A lifting frame moves 60 mm up and down in a pallet robot, and two of these guides keep it from shifting or turning. Into each one, from above, runs a hardened 40 mm pillar that hangs from the frame; its lower end is 93 mm above the base plate with the frame up and 33 mm with it down. The guide stands on the 8 mm steel base plate, in a milled seat 94 mm across with a 52 mm locating bore, and the lowered frame leaves 153 mm of height. Turning and braking together push the pillar sideways with up to 3.3 kN; the frame's weight is carried elsewhere. No lubrication, 600 a year.

The pillar's end is 93 mm up at the top of the stroke, so the guiding surface has to sit high, and the part becomes a post. I turn it from S355 hollow bar, 123 mm above its seat and 54 mm in diameter. A flanged composite bush, 26 mm long, goes into a 44 mm seat at the top and runs dry; 3.3 kN on 40 x 26 mm is only 3.2 MPa. Below it the bore is 42 mm, so the pillar touches nothing else. The side force acts about 103 mm above the flange: 340 N m, or 35 MPa in the tube. The flange is 92 x 9 mm with four M8 screws on a 76 mm circle. A pilot of 51.96 mm, 3 mm long, places it in the base plate. Pilot and flange are turned true to the body, so the post stands upright without adjustment.

The part in build123d (millimetres):

```python
"""Guide sleeve. Its pilot and its flange's face place it in the base plate."""

import math
from build123d import *

def sin(degrees):
    return math.sin(math.radians(degrees))


def cos(degrees):
    return math.cos(math.radians(degrees))


def circle_of(diameter, count, start=0):
    return [(diameter / 2 * cos(start + 360 * k / count), diameter / 2 * sin(start + 360 * k / count)) for k in range(count)]


STANDING, HANGING = (Align.CENTER, Align.CENTER, Align.MIN), (Align.CENTER, Align.CENTER, Align.MAX)
CLEAR = {3: 3.4, 4: 4.5, 5: 5.5, 6: 6.6, 8: 9, 10: 11, 12: 13.5, 16: 17.5}  # ISO 273, medium
LEAD_IN = 0.5
SPIGOT_PLAY = 0.04
BUSH = {20: (23, 30, 1.5), 30: (34, 42, 2), 40: (44, 53, 2), 50: (55, 65, 2.5)}  # ISO 3547, by bore: seat, flange, wall
PILLAR_D = 40
GUIDE_D, GUIDE_L, GUIDE_BORE, GUIDE_FLANGE, GUIDE_FLANGE_T, GUIDE_BOLTS, GUIDE_BUSH_L = 54, 123, 42, 92, 9, circle_of(76, 4, 45), 26
GUIDE_PILOT = 52
GUIDE_PILOT_L = 3

with BuildPart() as sleeve:
    Cylinder((GUIDE_PILOT - SPIGOT_PLAY) / 2, GUIDE_PILOT_L, align=HANGING)
    chamfer(sleeve.edges().sort_by(Axis.Z)[0], LEAD_IN)
    Cylinder(GUIDE_FLANGE / 2, GUIDE_FLANGE_T, align=STANDING)
    Cylinder(GUIDE_D / 2, GUIDE_L, align=STANDING)
    with Locations((0, 0, GUIDE_L)):
        CounterBoreHole(GUIDE_BORE / 2, BUSH[PILLAR_D][0] / 2, GUIDE_BUSH_L)
    chamfer(sleeve.edges().filter_by(GeomType.CIRCLE).group_by(Axis.Z)[-1], LEAD_IN)
    with Locations(*GUIDE_BOLTS):
        Hole(CLEAR[8] / 2)

result = sleeve.part
```
